Front frame for the touch screen on a robot's mast, 300 a year.

Datum: the middle of the glass's front face, which leans back by 20 degrees. The glass is 244 x 166 x 2 mm and will be glued in. Behind it sit the display, 229 x 149 x 7, and a box of 110 x 44 x 12. Together they weigh 0.52 kg.

The frame closes against the front wall of the mast's head, 19 mm behind the glass face. The wall has an opening 160 mm wide behind the display, and the box reaches 2 mm into it. Four M3 screws come from behind, through the sides of the wall that stand out beyond the head's hollow, at (±119, -80) and (±119, 88). They will be undone for service.

The head's roof is 91 mm above the datum. A light bar, 112 x 12 x 3, sits on a face at 45 degrees between screen and roof, lit by LEDs from inside.

People press and lean on the glass. Indoors, wiped with cleaner.

A pocket for glass, hidden screws and a sloping top in one visible piece call for moulding, in PC-ABS for its toughness when people lean on it.

The frame starts at 250 x 172 mm round the glass and is 19 mm deep, with 3 mm walls. The pocket is 0.3 mm larger than the glass on each side and 2.2 mm deep: 2 mm for the glass and 0.2 mm for its bed of glue, so that the glass lies flush. In a pocket only as deep as the glass is thick, it would stand 0.2 mm proud. The ledge behind the pocket is 1.8 mm thick. The glass rests on a ledge at least 6 mm wide, which takes the glue and the push of a hand. The opening inside the ledge clears the display by 1.5 mm.

Four bosses end at the rear face, where threaded inserts take the screws, since threads in plastic would wear with each service. They are cored out, which limits sink marks in front.

The top slopes back from the screen to the roof. A slot of 60 x 3.2 mm in it lets the light through, and it runs in the mould's opening direction.

The model, in FreeCAD:

```python
"""Bezel."""

import FreeCAD as App
import Part
from FreeCAD import Vector
from math import cos, radians, sin, sqrt, tan

SIDES = (-1, 1)  # left and right
WALL = 3
DRAFT = 0.6
GAP = 0.5
HEAD_TOP = 1249
BROW = 10
CASE_R = 8
BEZEL_T = 19
BEZEL_BOSSES = [(side * 119, v) for v in (-80, 88) for side in SIDES]
SCREEN_AT = (-438.5, 0, 1158)
SCREEN_TILT = 20
SCREEN_SIZE = (250, 172)
GLASS = (244, 166, 2)
GLUE_T = 0.2  # bed between glass and ledge
PANEL_BODY = (229, 149, 7)


def oblong(size, r, centre=Vector(0, 0, 0)):
    """A wire around a rectangle with round corners."""
    x, y = size[0] / 2, size[1] / 2
    u, v = x - r, y - r

    def line(start, end):
        return Part.makeLine(centre + Vector(*start), centre + Vector(*end))

    def corner(cx, cy, angle):
        return Part.makeCircle(r, centre + Vector(cx, cy, 0), Vector(0, 0, 1), angle, angle + 90)

    return Part.Wire([
        line((-u, -y, 0), (u, -y, 0)),
        corner(u, -v, 270),
        line((x, -v, 0), (x, v, 0)),
        corner(u, v, 0),
        line((u, y, 0), (-u, y, 0)),
        corner(-u, v, 90),
        line((-x, v, 0), (-x, -v, 0)),
        corner(-u, -v, 180),
    ])


def lean(length):
    return length * tan(radians(DRAFT))


def boss(d, length, place):
    """A drafted stud that ends at the place, its seam turned to the side wall."""
    stud = Part.makeCone(d / 2, d / 2 + lean(length), length)
    turn = 0 if place.x > 0 else 180
    stud.Placement = App.Placement(place, App.Rotation(Vector(0, 0, 1), turn))
    return stud


BROW_DEPTH = BROW * sqrt(2) * sin(radians(45 - SCREEN_TILT))


def case_outline(depth, wall=0):
    """The screen's case so far behind the glass; its top follows the brow, then the roof."""
    brow, tilt, inset = radians(45 - SCREEN_TILT), radians(SCREEN_TILT), wall - lean(depth)
    top = min(
        SCREEN_SIZE[1] / 2 + (depth * cos(brow) - wall) / sin(brow),
        (HEAD_TOP - SCREEN_AT[2] + depth * sin(tilt) - wall) / cos(tilt),
    )
    half, low = SCREEN_SIZE[0] / 2 - inset, inset - SCREEN_SIZE[1] / 2
    return oblong((2 * half, top - low), CASE_R - inset, Vector(0, (top + low) / 2, -depth))


def case_body(wall, front, back):
    depths = (front, BROW_DEPTH + 0.75 * wall, back)
    return Part.makeLoft([case_outline(depth, wall) for depth in depths], True, True)


def brow_slot():
    """The LEDs shine through it"""
    tilt = radians(SCREEN_TILT)
    y = SCREEN_SIZE[1] / 2 + BROW / 2 * (sin(tilt) + cos(tilt)) - GAP
    depth = BEZEL_T / 2
    taper = depth * tan(radians(1))
    return Part.makeLoft([
        oblong((60, 3.2), 1, Vector(0, y, 0)),
        oblong((60 - 2 * taper, 3.2 - 2 * taper), 1 - taper, Vector(0, y, -depth)),
    ], True, True)


def recess(size, r, depth):
    return Part.Face(oblong(size, r)).extrude(Vector(0, 0, -depth))


seats = [Vector(x, y, -BEZEL_T) for x, y in BEZEL_BOSSES]
boss_length = BEZEL_T - 2 * GLASS[2]

bezel = case_body(0, 0, BEZEL_T)
bezel = bezel.cut(case_body(WALL, 2 * GLASS[2], BEZEL_T + 1))
bezel = bezel.fuse([boss(7.5, boss_length, seat) for seat in seats])
for seat in seats:
    bezel = bezel.cut(Part.makeCylinder(4 / 2, 5.5, seat))
    bezel = bezel.cut(Part.makeCone(1.95, 1.6, boss_length, seat))
bezel = bezel.cut(recess((GLASS[0] + 0.6, GLASS[1] + 0.6), 5.3, GLASS[2] + GLUE_T))
bezel = bezel.cut(recess((PANEL_BODY[0] + 3, PANEL_BODY[1] + 3), 3, 2 * GLASS[2]))
bezel = bezel.cut(brow_slot())

result = bezel.removeSplitter()
Part.show(result)
```
